- Underside of a 13 g indoor quadcopter; holds cell and motors, and stands on the floor. 100,000 a year.
- Datum: underside of the 0.8 mm circuit board, at its centre. Floor 12.7 mm below.
- Board outline: 9 mm round pods 22.5 mm out on the diagonals; concave sides of 14.5 mm radius; waist 19.6 mm.
- Motors: 6.0 × 12 mm, upright in the pods, bottoms 8.3 mm down. Two 0.5 mm leads each, from below and up the inboard side.
- Cell: 16.5 × 15 × 8 mm, central, under 3 mm of foam to be squeezed 0.3 mm.
- Upper cover: 1.2 mm screws from below, 15.3 mm out, 2.6 mm flanges, 40 N each. At each pod tip a lug, 5.1 mm from the motor axis, its top 1.8 mm above datum.
- Switch: 6.7 × 2.6 × 1.4 mm, under the board 8.1 mm behind centre, lever rearward.
- Lamps under the pod tips must show outward.
- Must survive 2 m falls.

The part has to spring, stay light and take knocks, so it is injection moulded in PP with 0.8 mm general walls.

The tray is 10.7 mm deep inside: 8 mm of cell plus 3 mm of foam, less the 0.3 mm squeeze. It leaves the cell about 0.5 mm all round.

Each motor stands on ledges in a cage of four ribs. Two ribs are 5.8 mm apart and spring 0.1 mm each onto the 6.0 mm can; the inboard rib is hollowed for the leads. The ribs meet in a cross with a foot, so landings go in under the motors.

A hoop at each pod tip snaps 0.4 mm over the lug. The cup is cut away behind it, so the posts bend over 4.8 mm. They stand 32° to 45° to either side of the tip, which makes them 1.2 mm deep the way they bend: 1.5 × 1.2 × 0.4 / 4.8² = 3 % strain, which PP takes. The lamp shows between the posts.

Screw flanges bear on 3.8 mm², 11 MPa at 40 N. The mould closes in the windows on faces that are flat or lean 3° or more, so it needs no slides.

The model, in CadQuery:

```python
"""Lower shell. Cell tray, arms, motor cages and snap hoops in one moulding; z = 0 is the face that carries the board."""

import cadquery as cq
import math

ARM = 22.5  # from the middle to each rotor axis
ARM_ANGLES = (135, 45, 315, 225)  # front left, front right, rear right, rear left
WAIST = 19.6
SIDE_R = 14.5  # concave sides
POD_D = 9.0
BLEND_R = 1.5  # between side and pod
DRAFT = 0.6
SHUT_OFF = 3  # draft of the faces on which the halves of a mould close
LEAD_IN = 0.3  # at the mouths of bores
SWELL = 0.2  # the domes start this far outside the plan and are trimmed to it, which leaves a land at the seam
RIM = 0.8  # least height of that land
BOARD_Z = 12.7  # underside of the board above the feet
BOARD_T = 0.8
MOTOR_Z = 16.4  # front face of the cans
LUG_H = 1.0
SCREW_AT = 15.3  # along each arm
SCREW_CLEAR = 1.4
WELL_D, WELL_FLOOR = 2.8, 0.8  # the head's well in the lower shell
WALL = 0.8
BELLY = (6.3, 4.2, -SWELL)
BELLY_ROOM = (5.5, 3.6, WALL)
TRAY_L, TRAY_W, TRAY_DEPTH, TRAY_CORNER, TRAY_ROUND = 19.5, 17.8, 11.5, 1.8, 1.2  # leaves the cell 0.5 or more all round
VENT_D, VENT_R, VENT_W, VENT_SPAN = 5.4, 5.8, 1.8, 46
DIMPLE_D, DIMPLE_DEPTH, DIMPLE_AT = 1.8, 0.1, (7.1, -6.5)  # in two corners of the tray's floor
CUP_DEPTH, CUP_ROUND, CUP_BORE = 4.2, 0.8, 7.1
RIB_W, RIB_R, RIB_INBOARD = 1.6, 4.05, 5.0  # motor cage; the ribs widen from this at the shut-off angle
CAGE_DEPTH, CROSS_T, FOOT_D = 11.7, 1.4, 1.5
CAGE_BORE = 6.2  # clear of the can
JAW_GAP, JAW_DEPTH = 5.8, 6.6  # the two side ribs spring 0.1 each onto the can from this depth on
LEDGE_GAP = 4.8  # between the ledges that carry the motor
LEAD_WAY_R = 4.1  # room for the leads between can and inboard rib
HOOP_RI, HOOP_RO, HOOP_SPAN, POST_SPAN = 4.7, 5.4, 90, 13  # snap hoop at each pod's tip, at its bar
HOOP_LEAN = 0.2  # its outside is this much further in at the root
HOOP_BAR, HOOP_ROOT = 0.9, 2.8  # height of its bar, depth of its posts
HOOP_PLAY = 0.2  # over the lug
HOOP_UNDER = BOARD_T + LUG_H + HOOP_PLAY  # underside of the bar
RELIEF_SPAN = 110  # the cup is cut away behind each hoop, so that its posts bend over their whole length
SWITCH_NOTCH = (8.4, 1.6)  # width and depth
PIP_D, PIP_H, PIP_AT = 0.7, 0.2, 2.6  # a pip under the front right and rear left cages marks where the anticlockwise propellers go
MOTOR_L = 12.0
SLOPE = math.tan(math.radians(DRAFT))
SHUT_SLOPE = math.tan(math.radians(SHUT_OFF))


def on_arms(distance, z=0):
    """A place on each arm, with x pointing outward."""
    return [cq.Location((0, 0, 0), (0, 0, 1), angle) * cq.Location((distance, 0, z)) for angle in ARM_ANGLES]


def spread(part, places):
    """The part at each of these places."""
    return cq.Compound.makeCompound([solid.moved(place) for place in places for solid in part.solids().vals()])


def plan():
    """Four concave sides that blend into four round pods."""
    depth = BOARD_Z + 1
    sides = cq.Workplane().polarArray(WAIST / 2 + SIDE_R, 0, 360, 4).circle(SIDE_R).extrude(-depth)
    pods = cq.Workplane().polarArray(ARM, 45, 360, 4).circle(POD_D / 2).extrude(-depth)
    return (
        cq.Workplane()
        .rect(ARM * math.sqrt(2), ARM * math.sqrt(2))
        .extrude(-depth)
        .cut(sides)
        .union(pods)
        .edges("|Z")
        .filter(lambda e: math.hypot(e.Center().x, e.Center().y) < ARM)
        .fillet(BLEND_R)
    )


def dome(height, soft, inset, way=1):
    """A pillow that rises (way 1) or hangs (way -1) from the four concave sides and runs out into half-round arms.
    One eighth is lofted through ribs from rim to ridge, then mirrored and patterned; the arms end inside the pods."""
    reach = WAIST / 2 + SIDE_R
    centres = [cq.Vector(reach, 0, 0), cq.Vector(0, reach, 0), cq.Vector(-reach, 0, 0), cq.Vector(0, -reach, 0)]
    radius, along, end = SIDE_R + inset, cq.Vector(1, 1, 0).normalized(), ARM - 2
    sweep_angle = math.pi / 4 + math.asin((end - centres[1].dot(along)) / radius)

    def lifted(p):
        fullness = math.prod(math.tanh(max((p - c).Length - radius, 0) / soft) for c in centres)
        return cq.Vector(p.x, p.y, way * (height * math.sqrt(round(fullness, 9)) - 0.05))

    ribs = []
    for share in (k / 8 for k in range(9)):
        rim = centres[1] + cq.Vector(math.sin(share * sweep_angle), -math.cos(share * sweep_angle), 0) * radius
        ridge = along * (end * share)
        points = [lifted(ridge + (rim - ridge) * math.cos(k * math.pi / 16)) for k in range(9)]
        ribs.append(cq.Edge.makeSpline(points, parameters=list(range(9))))
    sections = [cq.Wire.assembleEdges([rib]) for rib in ribs]
    eighth = cq.Workplane(obj=cq.Solid.makeLoft(sections)).faces("%BSPLINE").val()
    diagonal = cq.Vector(1, -1, 0)
    other = eighth.mirror(diagonal)
    mirrored = ribs[-1].mirror(diagonal)
    foot = cq.Edge.makeLine(ribs[-1].startPoint(), mirrored.startPoint())
    tip = cq.Face.makeFromWires(cq.Wire.assembleEdges([ribs[-1], mirrored, foot]))
    faces = [face.rotate(cq.Vector(0, 0, 0), cq.Vector(0, 0, 1), 90 * k) for k in range(4) for face in (eighth, other, tip)]
    rims = [edge for face in faces for edge in face.Edges() if all(abs(v.Z + way * 0.05) < 1e-4 for v in edge.Vertices())]
    base = cq.Face.makeFromWires(cq.Wire.assembleEdges(rims))
    return cq.Workplane(obj=cq.Solid.makeSolid(cq.Shell.makeShell([*faces, base])).fix())


def turned(profile, span=360, start=None, rounds=()):
    """A profile of (radius, z) turned about z, centred on +x unless a start angle is given; rounds: (corner number, radius)."""
    section = cq.Sketch().polygon([*profile, profile[0]])
    for corner, radius in rounds:
        section = section.vertices(cq.selectors.NearestToPointSelector((*profile[corner], 0))).fillet(radius).reset()
    return (
        cq.Workplane("XZ")
        .placeSketch(section)
        .revolve(span, (0, 0, 0), (0, 1, 0))
        .rotate((0, 0, 0), (0, 0, 1), -span / 2 if start is None else start)
    )


def tray(inset):
    """The cell tray's outside or, with an inset, its room."""
    section = cq.Sketch().rect(TRAY_L - 2 * inset, TRAY_W - 2 * inset).vertices().fillet(TRAY_CORNER - inset)
    return (
        cq.Workplane()
        .placeSketch(section)
        .extrude(inset - TRAY_DEPTH, taper=DRAFT)
        .faces("<Z")
        .edges()
        .fillet(TRAY_ROUND - inset)
    )


def rib(x0, x1, top, bottom, draft=SLOPE):
    """A bar along x with the cage ribs' sides, which lean at the shut-off angle; its ends have plain draft."""
    return (
        cq.Workplane(origin=((x0 + x1) / 2, 0, top))
        .rect(x1 - x0, RIB_W + 2 * (CAGE_DEPTH + top) * SHUT_SLOPE)
        .workplane(offset=bottom - top)
        .rect(x1 - x0 - 2 * (top - bottom) * draft, RIB_W + 2 * (CAGE_DEPTH + bottom) * SHUT_SLOPE)
        .loft(ruled=True)
    )


def cage_room():
    """Room for a motor: the cup's bore, a funnel, two jaws, ledges under the can, and the way for the leads."""
    seat, floor = MOTOR_Z - MOTOR_L - BOARD_Z, CROSS_T - CAGE_DEPTH
    r, clear, grip, ledge = CUP_BORE / 2, CAGE_BORE / 2, JAW_GAP / 2, LEDGE_GAP / 2
    bore = turned([(0, 0), (r, 0), (r - 0.15, 1.2 - CUP_DEPTH), (clear + 0.05, 0.4 - CUP_DEPTH), (clear, seat), (ledge, seat), (ledge - 0.03, floor), (0, floor)], start=180)
    jaw = turned([(grip - 0.02, seat), (r, seat), (r, 2 - JAW_DEPTH), (grip, -JAW_DEPTH)], 60)
    lead_way = rib(-LEAD_WAY_R, 0, 0, floor)
    return (
        bore
        .cut(jaw.rotate((0, 0, 0), (0, 0, 1), 90))
        .cut(jaw.rotate((0, 0, 0), (0, 0, 1), 270))
        .union(lead_way)
    )


def cage():
    """A cup, and four ribs that meet in a cross over a small foot; x points outward."""
    cup = turned([(0, 0), (POD_D / 2 + 0.1, 0), (POD_D / 2 - 0.2, -CUP_DEPTH), (0, -CUP_DEPTH)], start=20, rounds=[(2, CUP_ROUND)])
    foot = turned([(0, CROSS_T - CAGE_DEPTH), (FOOT_D / 2, CROSS_T - CAGE_DEPTH), (FOOT_D / 2 - 0.05, -BOARD_Z), (0, -BOARD_Z)], rounds=[(2, 0.4)])
    along, across = rib(-RIB_INBOARD, RIB_R, -2, -CAGE_DEPTH), rib(-RIB_R, RIB_R, -2, -CAGE_DEPTH)
    return (
        along
        .union(across.rotate((0, 0, 0), (0, 0, 1), 90))
        .faces("<Z")
        .edges()
        .filter(lambda e: math.hypot(e.Center().x, e.Center().y) > RIB_R - 0.5)
        .fillet(0.7)
        .union(cup)
        .union(foot)
    )


def wedge(span, z0, z1, taper):
    """A sector about +x that spans that angle at z0 and narrows toward z1 by the taper."""
    half = POD_D * math.tan(math.radians(span / 2))
    return (
        cq.Workplane(origin=(0, 0, z0))
        .polyline([(0, 0), (POD_D, -half), (POD_D, half)])
        .close()
        .extrude(z1 - z0, taper=taper)
    )


def hoop_inside(z):
    """A point on the hoop's inner cone, which leans at the shut-off angle."""
    return HOOP_RI + (z - HOOP_UNDER) * SHUT_SLOPE, z


def hoop():
    """Two posts on the cup and a bar that snaps over the canopy's lug; the lamp shines out between them."""
    top, root = HOOP_UNDER + HOOP_BAR, CUP_BORE / 2 + 0.1
    frame = turned([(root, -HOOP_ROOT), hoop_inside(-HOOP_ROOT), hoop_inside(top - 0.3), (HOOP_RI + 0.2, top), (HOOP_RO, top), (HOOP_RO - HOOP_LEAN, -HOOP_ROOT - 0.4), (root, 0.1 - CUP_DEPTH)],
                   RELIEF_SPAN, rounds=[(1, 0.2), (4, 0.2), (5, 0.8)])
    ends, window = wedge(HOOP_SPAN, top + 0.1, -CUP_DEPTH, DRAFT), wedge(HOOP_SPAN - 2 * POST_SPAN, HOOP_UNDER, -CUP_DEPTH, -DRAFT)
    return frame.intersect(ends).cut(window)


def hoop_relief():
    """What is cut from the cup's rim behind a hoop."""
    return wedge(RELIEF_SPAN, -HOOP_ROOT, 1, -SHUT_OFF)


def switch_notch():
    """Room for the switch in the rear rim."""
    return (
        cq.Workplane(origin=(0, -WAIST / 2, -SWITCH_NOTCH[1]))
        .rect(SWITCH_NOTCH[0], 4)
        .extrude(SWITCH_NOTCH[1] + 1, taper=-SHUT_OFF)
    )


def vents():
    """One round and four curved vents in the tray's floor."""
    start, height = (0, 0, -TRAY_DEPTH - 1), WALL + 1.5
    inner, outer = VENT_R - VENT_W / 2, VENT_R + VENT_W / 2
    c, s = math.cos(math.radians(VENT_SPAN / 2)), math.sin(math.radians(VENT_SPAN / 2))
    slot = (
        cq.Workplane(origin=start)
        .moveTo(inner * c, -inner * s)
        .threePointArc((inner, 0), (inner * c, inner * s))
        .tangentArcPoint((outer * c, outer * s), relative=False)
        .threePointArc((outer, 0), (outer * c, -outer * s))
        .tangentArcPoint((inner * c, -inner * s), relative=False)
        .close()
        .extrude(height)
    )
    return cq.Workplane(origin=start).circle(VENT_D / 2).extrude(height).union(spread(slot, on_arms(0)))


def pip(root):
    """A small round mark that hangs from z = 0, and reaches so far up into what carries it."""
    return turned([(0, root), (PIP_D / 2, root), (PIP_D / 2 - 0.05, -PIP_H), (0, -PIP_H)], rounds=[(2, 0.15)])


belly, hollow, outline, box, box_room = dome(*BELLY, -1), dome(*BELLY_ROOM, -1), plan(), tray(0), tray(WALL)
basket, basket_room, catch, relief, notch, holes, mark = cage(), cage_room(), hoop(), hoop_relief(), switch_notch(), vents(), pip(PIP_H)

# screw bosses, wall to wall
bosses = (
    cq.Workplane(origin=(0, 0, 0.1))
    .polarArray(SCREW_AT, 45, 360, 4)
    .rect(WELL_D + 2 * WALL, POD_D)
    .extrude(-BELLY[0], taper=-DRAFT)
)
# lead-in for the cell
mouth = (
    cq.Workplane(origin=(0, 0, -2 * LEAD_IN))
    .placeSketch(cq.Sketch().rect(TRAY_L - 2 * WALL - 0.1, TRAY_W - 2 * WALL - 0.1).vertices().fillet(TRAY_CORNER - WALL))
    .extrude(2 * LEAD_IN + 0.1, taper=-25)
)
room = hollow.cut(bosses).union(mouth)

dimples = (
    cq.Workplane(origin=(0, 0, DIMPLE_DEPTH - TRAY_DEPTH))
    .pushPoints([DIMPLE_AT, (-DIMPLE_AT[0], -DIMPLE_AT[1])])
    .circle(DIMPLE_D / 2)
    .extrude(-WALL)
)
screw_holes = cq.Workplane().polarArray(SCREW_AT, 45, 360, 4).circle(SCREW_CLEAR / 2).extrude(-2 * WELL_FLOOR)
wells = (
    cq.Workplane(origin=(0, 0, -WELL_FLOOR))
    .polarArray(SCREW_AT, 45, 360, 4)
    .circle(WELL_D / 2)
    .extrude(-CUP_DEPTH, taper=-DRAFT)
)

shell = (
    belly
    .union(spread(basket, on_arms(ARM)))
    .union(cq.Workplane().circle(ARM).extrude(-RIM))
    .intersect(outline)
    .union(box)
    .cut(spread(relief, on_arms(ARM)))
    .union(spread(catch, on_arms(ARM)))
    .cut(room)
    .cut(box_room)
    .cut(spread(basket_room, on_arms(ARM)))
    .cut(notch)
    .cut(holes)
    .cut(dimples)
    .union(spread(mark, on_arms(ARM - PIP_AT, -CAGE_DEPTH)[1::2]))
    .cut(screw_holes)
    .cut(wells)
)

result = shell
```
